- Carries and insulates the ring-shaped coil of a 24 V brake magnet.
- Fits a groove in an iron body: radii 35.5 and 45.5 mm, 13 mm deep, open at one face. Resin closes the groove's mouth.
- A slot 14 mm wide through the groove's outer wall holds the coil's socket. Both ends of the wire are soldered to it there.
- Winding: 585 turns of 0.335 mm enamelled copper wire, wound before the bobbin goes into the groove.
- The coil runs at up to 120 °C. It does not move and bears only the wire's tension.
- The maker needs 12,000 a year.

Every tenth of a millimetre in the walls costs copper, so the walls are as thin as moulding and winding allow. PBT with 30% glass keeps its shape at 120 °C and insulates the wire from the iron.

- Radii 35.7 to 45.3, 12 mm long: 0.2 clear of the groove's walls, and 1 mm left at its mouth for resin.
- The barrel thins from 1.2 to 1.05. The flanges thin from 1.4 at the root to 1.1 at the rim, which is the draft for the two slides that form the winding room.
- Filled to 0.3 below the rim, the room for wire is about 8.1 x 9.2 mm. 585 wires hold 51.6 mm² of bare copper, 69% of it, so the coil must be wound in neat layers.
- The wire's inner end leaves by a notch 1 mm wide, cut through the flange at the groove's mouth from the rim to 0.1 above the barrel. With whole flanges it would climb inside the room and take a wire's width, about 0.37 with its enamel, from each layer that it passes, which spoils the neat layers. The flange is at least 1.1 thick, so the wire lies within the notch, clear of the layers. The notch is turned to the slot in the iron body.
- The bore opens by 0.15 along its length, so it leaves the core.
- A flat 0.4 deep in the rim takes the gate. Its stub then has 0.6 to the groove's wall and cannot jam there.

The model, in build123d:

```python
"""Brake bobbin."""

from build123d import *

COIL_GROOVE = (35.5, 45.5, 13)  # inner and outer radius, depth
BOBBIN_RADII, BOBBIN_L, BOBBIN_T = (COIL_GROOVE[0] + 0.2, COIL_GROOVE[1] - 0.2), 12, 1.1
GATE_FLAT = 0.4  # on the bobbin's rim: it keeps the gate's vestige off the wall of the groove
WIRE_NOTCH_W, WIRE_NOTCH_ANGLE = 1, -105  # the wire's inner end leaves here, toward the slot in the iron body


def outline(points, plane=Plane.XY):
    """A closed outline; a third number rounds that corner."""
    if sum(a[0] * b[1] - b[0] * a[1] for a, b in zip(points, points[1:] + points[:1])) < 0:
        points = points[::-1]
    with BuildSketch(plane) as sketch:
        Polygon(*[p[:2] for p in points], align=None)
        for x, y, radius in (p for p in points if len(p) == 3):
            fillet(sketch.vertices().sort_by_distance((x, y, 0))[0], radius)
    return sketch.sketch


def section(points):
    """Half a section of a round piece, from (radius, z) points."""
    return outline(points, Plane.XZ)


BOBBIN_CONE = 0.3  # the flanges thin toward their rims, for draft

(inner, outer), root = BOBBIN_RADII, BOBBIN_T + BOBBIN_CONE
with BuildPart() as bobbin:
    points = [(inner, 0), (outer, 0), (outer, BOBBIN_T), (inner + BOBBIN_T + 0.1, root, 0.4), (inner + BOBBIN_T + 0.1, BOBBIN_L - root, 0.4), (outer, BOBBIN_L - BOBBIN_T), (outer, BOBBIN_L), (inner + 0.15, BOBBIN_L)]
    revolve(section(points), Axis.Z)
    split(bisect_by=Plane.XZ.offset(GATE_FLAT - outer))
    with Locations(Rot(0, 0, WIRE_NOTCH_ANGLE) * Pos(inner + BOBBIN_T + 0.2, 0, BOBBIN_L)):  # through the flange at the groove's mouth, to 0.1 above the barrel
        Box(outer - inner, WIRE_NOTCH_W, 3 * root, align=(Align.MIN, Align.CENTER, Align.CENTER), mode=Mode.SUBTRACT)

result = bobbin.part
```
